Wheel for the rubber track of a pool cleaner; the same piece must serve front and rear. Positions run outward from the track's inner edge. It turns on a fixed plastic journal, 24.6 mm tapering to 24.2 mm, between end faces at 0.7 and 24.3 mm. Inside it, up to two acetal pinions (12 teeth, module 1.5, 20 degrees, shift +0.3) lie 36 mm from the axis, from 3.5 to 11.5 mm, and must turn five times as fast. The track's inner face runs at 53.5 mm radius. Its two rows of teeth, 32 per turn and half a pitch apart, reach in to 50.5 mm, with a free lane from 12.3 to 16.7 mm. A snap-on cover has a lip of 97.6 mm bore at 28.1 to 28.8 mm. Peak torque is 5 N m, at 28 rpm in water. 120,000 a year.

Five to one against 12 teeth means an internal ring of 60, moulded into the wheel. Acetal suits it, because water lubricates it against the acetal pinions and it hardly swells. The ring lies from 5 to 13 mm, so 6.5 mm of it meets each pinion. At 5 N m the teeth carry 5 / 0.045 = 111 N.

A 3 mm web joins ring, hub and rim, with four openings and four ribs. The hub's bore tapers with the journal and has 0.4 mm of play; the hub is 23 mm long, 0.3 mm short of each end face.

Outside, two staggered rows of 32 ribs engage the track's teeth, and a thin flange between them runs in the free lane and keeps the track from walking off. The mould parts in that flange, so neither row needs slides.

A collar with a 0.6 mm bead takes the cover. Two slides form the groove under the bead.

CAD program (CadQuery, mm):

```python
"""Wheel."""

import math
import cadquery as cq

DRAFT, SEAT_DRAFT = 1, 0.55  # degrees on the web's ribs, and on the outer ribs that engage the track
BELT_IN = 53.5
WHEEL_RIBS = 32
RIM_R, RIM_Z, WEB_Z, HUB_R, HUB_END = 50.1, (1, 27), (13, 16), 15.5, 24
COLLAR_R, COLLAR_END, BEAD = 48.7, 30.5, 0.6
JOURNAL_D = 24.6
MODULE = 1.5
RING_TEETH = 60
SHIFT = 0.3
BACKLASH = 0.3


def slope(degrees):
    return math.tan(math.radians(degrees))


def polar(r, degrees):
    return r * math.cos(math.radians(degrees)), r * math.sin(math.radians(degrees))


def ring_of(body, count, start=0):
    return cq.Workplane("XY").polarArray(0, start, 360, count).eachpoint(lambda loc: body.val().moved(loc))


def gear_outline(work, teeth, root_r, tip_r, thickness):
    """Involute teeth of 20 degrees, thickness wide on the pitch circle; the first points along +x."""
    pitch_r = MODULE * teeth / 2
    base_r = pitch_r * math.cos(math.radians(20))
    mid_r = (root_r + tip_r) / 2

    def roll(r):
        a = math.acos(min(base_r / r, 1))
        return math.tan(a) - a

    def at(r, side, k):
        half = math.degrees(thickness / 2 / pitch_r + roll(pitch_r) - roll(r))
        return polar(r, 360 * k / teeth + side * half)

    work = work.moveTo(*at(root_r, -1, 0))
    for k in range(teeth):
        work = (
            work.threePointArc(at(mid_r, -1, k), at(tip_r, -1, k))
            .lineTo(*at(tip_r, 1, k))
            .threePointArc(at(mid_r, 1, k), at(root_r, 1, k))
            .lineTo(*at(root_r, -1, k + 1))
        )
    return work.close()


TOOTH_T = MODULE * (math.pi / 2 + 2 * SHIFT * slope(20))
RING_R = MODULE * (RING_TEETH / 2 + 1.25 + SHIFT)

(z0, z1), (w0, w1), bore = RIM_Z, WEB_Z, JOURNAL_D / 2 + 0.2
profile = [
    (bore, z0), (HUB_R - 0.2, z0), (HUB_R, w0), (RING_R - 4, w0), (RING_R - 4, w0 - 8),
    (RING_R + 0.1, w0 - 8), (RING_R + 0.2, z0), (RIM_R - 0.2, z0), (RIM_R, w0),
    (BELT_IN - 0.08, w0 + 0.3), (BELT_IN - 0.08, w1 - 0.3), (RIM_R, w1), (RIM_R - 0.15, z1),
    (COLLAR_R, z1), (COLLAR_R, z1 + 2), (COLLAR_R + BEAD, z1 + 2.3), (COLLAR_R + BEAD, z1 + 2.7),
    (COLLAR_R, COLLAR_END), (RING_R - 0.1, COLLAR_END), (RING_R - 0.35, w1), (HUB_R, w1),
    (HUB_R - 0.2, HUB_END), (bore - 0.22, HUB_END),
]
wheel = cq.Workplane("XZ").polyline(profile).close().revolve(360, (0, 0, 0), (0, 1, 0))

ring_gear = gear_outline(
    cq.Workplane("XY", origin=(0, 0, w0)).circle(HUB_R + 1),
    RING_TEETH, MODULE * (RING_TEETH / 2 - 0.6), RING_R, TOOTH_T + BACKLASH / 2,
).extrude(-9)
wheel = wheel.cut(ring_gear)

rib = [(RIM_R - 0.5, -2.3), (BELT_IN - 0.05, -1.8), (BELT_IN - 0.05, 1.8), (RIM_R - 0.5, 2.3)]
middle = (w0 + w1) / 2
for end, row in ((z0 + 0.5, 0), (z1 - 0.5, 1)):
    seat = (
        cq.Workplane(cq.Plane((0, 0, middle), (1, 0, 0), (0, 0, end - middle)))
        .polyline(rib)
        .close()
        .extrude(abs(end - middle), taper=SEAT_DRAFT)
    )
    wheel = wheel.union(ring_of(seat, WHEEL_RIBS, row * 180 / WHEEL_RIBS))

u0, u1 = HUB_R - 1, RING_R + 0.5
web_rib = (
    cq.Workplane("XY", origin=((u0 + u1) / 2, 0, w1))
    .rect(u1 - u0, 2.2)
    .extrude(HUB_END - 1 - w1, taper=DRAFT)
)
wheel = wheel.union(ring_of(web_rib, 4))

inset = 1.5
window = (
    cq.Workplane("XY", origin=(0, 0, w0 - 0.5))
    .polyline([(20, -7), (39, -22), (43, 0), (39, 22), (20, 7)])
    .close()
    .offset2D(-inset)
    .extrude(w1 - w0 + 1)
    .edges("|Z").edges("not >X").fillet(4 - inset)
    .edges("|Z").edges(">X").fillet(30 - inset)
)
wheel = wheel.cut(ring_of(window, 4, 45))

result = wheel
```
